Two port fuses of a 36 V battery module are changed through a hatch in its steel rear panel. A spanner that touches a live nut and the panel's edge must not cause a short: each of the two battery strings has only 80 milliohms. One shield per module, 4,000 a year.

Sizes are from the hatch's centre and from the panel's inner face.
- Hatch: 68.4 x 56.4 mm in 1.2 mm sheet. A flat plate closes it from outside.
- The live copper bars' faces lie 15.5 mm inside. Their plastic carrier is screwed to the panel after this part is in place. The minus bar lies on the carrier's far side.
- Four M5 nuts, 8 mm across flats, sit 12 mm left and right and 15 mm above and below the centre. A socket spanner must reach them.
- Threaded collars, 4.2 mm across, stand on the panel's inner face 40 mm left and right.
- The bars carry 60 A. With ten modules chained through their ports, a short can draw 2.9 kA.

No lead in the module ties the battery's minus to the case, but the equipment it feeds or a chafed lead may. A slip here would then draw 2 x 36 / 0.08 = 900 A through the spanner from this module alone, and up to 2.9 kA from a chain of ten, so the way to the nuts is lined all round with plastic.

The part is a rectangular tube with 2 mm walls. It leaves 64 x 52 mm open, which gives 20 mm from the nuts' centres to the side walls and 11 mm to the upper and lower ones, enough for an 8 mm socket. The tube reaches down to the bars, so a spanner can't stray sideways under its edge.

A flange 2 mm wide and 2 mm thick bears on the panel's inner face and passes the collars. In front of it a 1 mm spigot covers the hatch's steel edge, 0.2 mm short of the outer face, so the closing plate lies flat. Panel and bars hold the liner between them, and it needs no screws.

It touches copper that carries 60 A, so I choose glass-filled PBT, which stays stiff when warm, in a V0 grade. The mould is two plain plates parted at the flange.

CAD program (CadQuery, mm):

```python
"""Hatch liner. Lines the hatch down to the bars: a tool on a fuse's nut can touch neither the case nor the minus bar.

z = 0 is the flange's rear face, 2 mm inside the panel's inner face; +z points to the bars.
"""

import cadquery as cq

WALL = 2
DRAFT = 0.6
BLOCK_H = 9
BLOCK_DEPTH = 26.5
BAR_T = 2
LINER_W = 68
LINER_H = 56
LINER_DEPTH = BLOCK_DEPTH - BLOCK_H - BAR_T - WALL


def liner_section(out=0):
    return (
        cq.Sketch()
        .rect(LINER_W + 2 * out, LINER_H + 2 * out)
        .vertices()
        .fillet(WALL + 1 + out)
        .reset()
    )


opening = (
    cq.Sketch()
    .rect(LINER_W - 2 * WALL, LINER_H - 2 * WALL)
    .vertices()
    .fillet(1)
    .reset()
)

# the walls thin towards the top, on both sides
liner = cq.Workplane("XY").placeSketch(liner_section()).extrude(LINER_DEPTH, taper=DRAFT)
liner = liner.union(cq.Workplane("XY").placeSketch(liner_section(WALL)).extrude(-WALL))
liner = liner.union(cq.Workplane("XY").placeSketch(liner_section()).extrude(-WALL - 1))
liner = liner.cut(cq.Workplane("XY").placeSketch(opening).extrude(LINER_DEPTH, taper=-DRAFT))
liner = liner.cut(cq.Workplane("XY").placeSketch(opening).extrude(-WALL - 1))

result = liner
```
